This part closes the underside and rear of a 2.95 kg laboratory pump, carries its electrics and must be bonded to protective earth; 1,500 are needed a year, and drips and 2.5 mm probes must stay out while warm air passes. In mm, with x from the middle, y from the feed screw's axis and heights from the underside, it meets M3 pillars at (±105, -38), (-105, 38), (40, -10), front bosses at (±105, 116), supply threads at (84, 3), (84, 58), board posts at x -71 and 19 with y 43 and 89, and at (26, -10), an earth stud at (50, 3) and cable clips at (40, 50), on an M4 screw from below, and (72, 103), on a stud. Its rear face, at y -51.3, fills an opening 200 wide and 48 high, lined along its top and upper corners with 2 mm sponge to be squeezed 30%, and holds USB-B at x -64, 18.1 high, a 15-pin D-sub at -34.3, 18.9 high, six-pin sockets at -2.8 and 9.5, 19.1 high, and a 47.5 × 27.5 inlet at (71.3, 27.5 high). The D-sub's jack posts stand 33.3 apart, and countersunk M2.5 screws at x -86.4 and 40.6, 24 high, hold the port board's angles. Three further ports may follow: 17 × 14.5 at (25.8, 19.3 high), 12.5 round at (-64, 38 high) and 6.5 round at (-34.3, 38 high). A 0.5 mm plastic overlay is glued to the outside of this face, and the inlet snaps into 2 mm, overlay included.

Floor and rear face are one sheet with a single 90° fold. That leaves no seam along the rear edge, and one earth stud bonds both. Galvanised steel 1.5 mm thick conducts, stands drips and can hold self-clinching posts and studs, so nothing has to be nutted from below.

At 1,500 a year, laser cutting makes all these openings without a press tool. The fold has an inside radius of 1.5 mm.

The panel is 197.2 mm wide and ends 1.4 mm below the top of the opening, which squeezes the 2 mm sponge there by 30%. Three fields of eight slots let air through. Each slot is 30 mm long but only 2 mm wide, so a 2.5 mm probe cannot enter.

The posts press into 4.2 mm holes and the studs into 4 mm holes. Screws to pillars, bosses and supply pass through 3.4 mm holes, one of them countersunk. Two blanks for further ports hang in the panel on 1 mm webs. The third port's 6.5 mm hole is cut right through the steel, and only the overlay closes it to drips and probes.

The model, in build123d:

```python
"""Bottom plate.

The solid's underside is at z = 0. The height constants and the rear panel's outline count from the table, FOOT_H lower.
"""

import math
from build123d import *

def sin(degrees):
    return math.sin(math.radians(degrees))


def cos(degrees):
    return math.cos(math.radians(degrees))


def tan(degrees):
    return math.tan(math.radians(degrees))


def polar(centre, radius, degrees):
    return centre[0] + radius * cos(degrees), centre[1] + radius * sin(degrees)


def both_sides(x, y):
    return [(x, -y), (x, y)]


CLEAR = {2: 2.4, 2.5: 2.7, 3: 3.4, 4: 4.5}
FOOT_H = 6
FOOT_X, FOOT_REAR_Y, FOOT_FRONT_Y = 105, -38, 116
HALF_L, REAR_Y, FRONT_Y = 120, -53, 137
REAR_R, FRONT_R, BOW_R = 15, 25, 930
WALL = 2.5
BOW_ANGLE = math.degrees(math.asin((HALF_L - FRONT_R) / (BOW_R - FRONT_R)))
REAR_CORNER = (HALF_L - REAR_R, REAR_Y + REAR_R)
FRONT_CORNER = (HALF_L - FRONT_R, FRONT_Y - BOW_R + (BOW_R - FRONT_R) * cos(BOW_ANGLE))
PORT_HALF = 100
PORT_TOP = 54
PORT_R = 10
PORT_Y = -51.3  # outside of the steel rear panel
PLATE_T, PLATE_GAP = 1.5, 0.6
STRIP_GAP = 1.4
VENT_W, VENT_L, VENT_PITCH, VENT_COUNT, VENT_FIELDS = 2, 30, 6, 8, [(-50, 6), (44, 110)]
REAR_FEET = [(-FOOT_X, FOOT_REAR_Y), (FOOT_X, FOOT_REAR_Y)]
FRONT_FEET = [(-FOOT_X, FOOT_FRONT_Y), (FOOT_X, FOOT_FRONT_Y)]
SIDE_PILLAR, MIDDLE_PILLAR = (-FOOT_X, -FOOT_REAR_Y), (40, -10)
PILLARS = [*REAR_FEET, SIDE_PILLAR, MIDDLE_PILLAR]
BOARD_T, STANDOFF_D, STANDOFF_L = 1.6, 4.2, 11
BOARD_Z = FOOT_H + STANDOFF_L
PORTS_Z = BOARD_Z + BOARD_T
USB_X = -64
USB_W = 12
USB_H = 11
DSUB_X = -34.3
DSUB_H = 6.3
DSUB_POSTS = 33.3
DSUB_CUT = (27.7, 11.4)  # DA-15 cut-out for rear mounting, 28.8 at its widest: the plug's shell passes it
BUS_X = (-2.8, 9.5)
BUS_W = 8
BUS_H = 13
LAN_AT, LAN_SIZE = (25.8, 25.3), (17, 14.5)
OPTION_AT, OPTION_D, SPARE_PORT_AT, SPARE_PORT_D = (USB_X, 44), 12.5, (DSUB_X, 44), 6.5
KNOCK_OUT_WEB = 1
ANGLE_X, ANGLE_Z = (-86.4, 40.6), 30
SUNK_D = {2.5: 4.7, 3: 5.5}  # ISO 7046
PORT_STANDOFF = (26, -10)
JACK_HOLE = 3.5
INLET_AT = (71.3, 33.5)
INLET_CUT = (47.5, 27.5)
SUPPLY_AT = (84, 30.5)
SUPPLY_HOLES = 55
SUPPLY_SCREWS = [(SUPPLY_AT[0], SUPPLY_AT[1] + side * SUPPLY_HOLES / 2) for side in (-1, 1)]
EARTH_AT = (50, 3)
CLIP_SCREW_AT, CLIP_STUD_AT = (40, 50), (72, 103)
MAIN_AT = (-26, 66)
SOUNDER_AT = (12, 16)
MAIN_HOLES = both_sides(-45, 23) + both_sides(45, 23)
BOARD_STANDOFFS = [(MAIN_AT[0] + x, MAIN_AT[1] + y) for x, y in MAIN_HOLES] + [PORT_STANDOFF]
PLATE_FOLD = ((0, PORT_Y + 2 * PLATE_T), -90, 2 * (PORT_HALF - STRIP_GAP), 90, PLATE_T)


def facing(at, way, x_dir=None):
    """A place whose z points along way."""
    return Location(Plane(origin=at, x_dir=x_dir, z_dir=way))


def fold_start(fold):
    return Location((*fold[0], 0), (0, 0, fold[1]))


def fold_axis_height(fold):
    return 2 * fold[4] if fold[3] > 0 else -fold[4]


def fold_end(fold):
    """Where the flange's own outline lies, x running on from the bend."""
    height = fold_axis_height(fold)
    return fold_start(fold) * Pos(0, 0, height) * Rot(0, -fold[3], 0) * Pos(0, 0, -height)


def flange(fold, outline):
    """A bend and the flange beyond it."""
    _, _, width, angle, t = fold
    with BuildPart() as bent:
        with BuildSketch(Plane(fold_start(fold) * Location(Plane.YZ))):
            Rectangle(width, t, align=(Align.CENTER, Align.MIN))
        revolve(axis=Axis((0, 0, fold_axis_height(fold)), (0, -angle, 0)).located(fold_start(fold)), revolution_arc=abs(angle))
        with BuildSketch(Plane(fold_end(fold))):
            add(outline)
        extrude(amount=t)
    return bent.part


def rear_outline(half, low, top, lean=0, r=PORT_R):
    with BuildSketch() as outline:
        Polygon((-half - lean, low), (half + lean, low), (half, top), (-half, top), align=None)
        fillet(outline.vertices().group_by(Axis.Y)[-1], r)
    return outline.sketch


def d_shape(w, h, r):
    """The outline of a D-sub shell, wide side up."""
    with BuildSketch() as outline:
        lean = h / 2 * tan(10)
        Polygon((-w / 2 + lean, -h / 2), (w / 2 - lean, -h / 2), (w / 2 + lean, h / 2), (-w / 2 - lean, h / 2), align=None)
        fillet(outline.vertices(), r)
    return outline.sketch


def keyed_shape(w, h, key, r=0.6):
    """A rectangle with its two lower corners cut off."""
    with BuildSketch() as outline:
        Rectangle(w, h)
        chamfer(outline.vertices().group_by(Axis.Y)[0], key)
        fillet(outline.vertices(), r)
    return outline.sketch


JACK_POSTS = [(DSUB_X + side * DSUB_POSTS / 2, PORTS_Z + DSUB_H) for side in (-1, 1)]


def port_openings():
    """The sockets' openings, common to the rear panel and its overlay."""
    with BuildSketch() as openings:
        with Locations((USB_X, PORTS_Z + USB_H / 2)):
            RectangleRounded(USB_W + 0.7, USB_H + 0.7, 0.6)
        with Locations((DSUB_X, PORTS_Z + DSUB_H)):
            add(d_shape(*DSUB_CUT, 2.5))
        with Locations(*[(x, PORTS_Z + BUS_H / 2) for x in BUS_X]):
            add(keyed_shape(BUS_W + 0.7, BUS_H + 0.7, 2.4))
        with Locations(INLET_AT):
            RectangleRounded(*INLET_CUT, 1.5)
    return openings.sketch


def knock_out_slits(slit):
    """Round the blanks of the network port and the option port, which hang on four webs each."""
    with BuildSketch() as slits:
        with Locations(LAN_AT):
            Rectangle(*LAN_SIZE)
            Rectangle(*[size - 2 * slit for size in LAN_SIZE], mode=Mode.SUBTRACT)
        with Locations(OPTION_AT):
            Circle(OPTION_D / 2)
            Circle(OPTION_D / 2 - slit, mode=Mode.SUBTRACT)
        with Locations(LAN_AT, OPTION_AT):
            for turn in (0, 90):
                Rectangle(2 * OPTION_D, KNOCK_OUT_WEB, rotation=turn, mode=Mode.SUBTRACT)
    return slits.sketch


def bottom_outline():
    inset = WALL + PLATE_GAP
    rear_r, front_r, edge = REAR_R - inset, FRONT_R - inset, PLATE_FOLD[0][1]
    first = math.degrees(math.asin((edge - REAR_CORNER[1]) / rear_r))
    start, bow = polar(REAR_CORNER, rear_r, first), polar(FRONT_CORNER, front_r, 90 - BOW_ANGLE)
    with BuildSketch() as outline:
        with BuildLine():
            CenterArc(REAR_CORNER, rear_r, first, -first)
            Line(polar(REAR_CORNER, rear_r, 0), polar(FRONT_CORNER, front_r, 0))
            CenterArc(FRONT_CORNER, front_r, 0, 90 - BOW_ANGLE)
            mirror(about=Plane.YZ)
            ThreePointArc(bow, (0, FRONT_Y - inset), (-bow[0], bow[1]))
            Line(start, (-start[0], start[1]))
        make_face()
        for places, d in ((PILLARS + FRONT_FEET + SUPPLY_SCREWS, CLEAR[3]), (BOARD_STANDOFFS, STANDOFF_D),
                          ([EARTH_AT, CLIP_STUD_AT], 4), ([CLIP_SCREW_AT], CLEAR[4])):
            with Locations(*places):
                Circle(d / 2, mode=Mode.SUBTRACT)
        with Locations(*VENT_FIELDS, Vector(MAIN_AT) + SOUNDER_AT), GridLocations(VENT_PITCH, 0, VENT_COUNT, 1):
            SlotOverall(VENT_L, VENT_W, rotation=90, mode=Mode.SUBTRACT)
    return outline.sketch


def rear_panel_outline():
    low = FOOT_H + 2 * PLATE_T
    with BuildSketch() as outline:
        add(rear_outline(PORT_HALF - STRIP_GAP, low, PORT_TOP - STRIP_GAP, r=PORT_R - STRIP_GAP))
        add(port_openings(), mode=Mode.SUBTRACT)
        with Locations(*JACK_POSTS):
            Circle(JACK_HOLE / 2, mode=Mode.SUBTRACT)
        add(knock_out_slits(PLATE_T), mode=Mode.SUBTRACT)
        with Locations(SPARE_PORT_AT):  # the overlay covers it
            Circle(SPARE_PORT_D / 2, mode=Mode.SUBTRACT)
    return (Pos(-low, 0) * Rot(0, 0, -90) * mirror(outline.sketch, Plane.YZ, mode=Mode.PRIVATE))


SUNK_HOLES = [*[((x, PORT_Y, ANGLE_Z - FOOT_H), (0, -1, 0), 2.5) for x in ANGLE_X], ((*SIDE_PILLAR, 0), (0, 0, -1), 3)]  # place, facing, thread

floor, panel = bottom_outline(), rear_panel_outline()
with BuildPart() as plate:
    extrude(floor, amount=PLATE_T, dir=(0, 0, 1))
    add(flange(PLATE_FOLD, panel))
    for at, out, d in SUNK_HOLES:
        with Locations(facing(at, out)):
            CounterSinkHole(CLEAR[d] / 2, SUNK_D[d] / 2, 2 * PLATE_T, counter_sink_angle=90)

result = plate.part
```
